A spur gear has to drive the input of a bought reducer in a robot's wrist, and this short shaft links the two. From the floor of the reducer's input socket, the socket is 20 mm in bore and 30 mm deep, with an M8 thread beyond its floor. The gear, also 20 mm in bore, sits from 46 to 72 mm.

Both bores have keyways for 6 x 6 x 20 mm keys, on the same side. The socket is the only support; no bearing can be fitted at the gear. Gear and shaft must be held endwise, and only the open end can be reached. Peak torque is 61 N·m, reversing, at up to 1,660 rpm in grease. The yearly number is 300.

With no bearing of its own, the shaft must become one piece with the reducer's input. A 9 mm bore runs right through it for a long M8 screw, which pulls washer, gear, shaft and input together.

A 28 mm collar between 30 and 46 mm keeps the gear at its distance and gives both neighbours a face to bear on. The inner end is 29.5 mm long, 0.5 mm less than the socket's depth: at the full 30 mm it could, within tolerances, meet the floor before the collar meets the input. The two ends are ground to 19.98 mm, and the outer one stops 0.5 mm short of the gear's face so that the washer presses the gear.

Both keyways are 3.5 mm deep and lie in one line, so they are milled in one clamping. Only 2 mm of metal is left between their floor and the bore. That is the thin place: even if just the 13 mm ring inside the keyway carried the 61 N·m, it would see about 184 MPa. Tempered 42CrMo4 bears that.

The part in CadQuery (millimetres):

```python
"""J5 input shaft. z runs outward from the wrist's middle plane; the floor of the reducer's socket is at z = 94."""

import cadquery as cq

EDGE = 0.5  # lead-in on turned edges
SLIP = 0.02  # a hub's or spigot's clearance, taken off the shaft
PROUD = 0.5  # a hub stands beyond its shaft's end, so that the end screw clamps it
CLEARANCE = {4: 4.5, 5: 5.5, 6: 6.6, 8: 9, 10: 11, 12: 13.5, 16: 17.5}

# A parallel key DIN 6885 A, and the depth of its keyway
KEY_WIDTH = 6
KEY_LENGTH = 20
KEY_IN_SHAFT = 3.5

CHEEK_GEAR_Z1 = 26
# from the apex: the bearing behind the hub and its shim
SMALL_MITRE_Z1 = 44
CROSS_MITRE_Z1 = 82
FAR_SHIFT = CROSS_MITRE_Z1 - SMALL_MITRE_Z1  # this shaft's side of the wrist lies this much further out than the other side
SEAT_END = 102
SHAFT_END = SEAT_END + CHEEK_GEAR_Z1 - PROUD
SHAFT = 20
GEAR_KEY = SEAT_END + CHEEK_GEAR_Z1 / 2
J5_PLUG_KEYS = (109, FAR_SHIFT + GEAR_KEY)

# The inner end stops 0.5 short of the socket's floor, so that the collar bears on the input
START = 94.5
COLLAR = 28
COLLAR_START = 124
COLLAR_END = FAR_SHIFT + SEAT_END

collar = (
    cq.Workplane("XY", origin=(0, 0, COLLAR_START))
    .circle(COLLAR / 2)
    .extrude(COLLAR_END - COLLAR_START)
    .faces("<Z or >Z")
    .edges()
    .chamfer(EDGE)
)

shaft = (
    cq.Workplane("XY", origin=(0, 0, START))
    .circle((SHAFT - SLIP) / 2)
    .extrude(FAR_SHIFT + SHAFT_END - START)
    .union(collar)
    .faces(">Z")
    .workplane()
    .hole(CLEARANCE[8])
    .faces("<Z or >Z")
    .edges()
    .chamfer(EDGE)
)

# Slots with round ends along the shaft, sunk into its crown on the +x side
keyways = (
    cq.Workplane("YZ", origin=(SHAFT / 2 - KEY_IN_SHAFT, 0, 0))
    .pushPoints([(0, z) for z in J5_PLUG_KEYS])
    .slot2D(KEY_LENGTH, KEY_WIDTH, 90)
    .extrude(KEY_IN_SHAFT + 1)
)

result = shaft.cut(keyways)
```
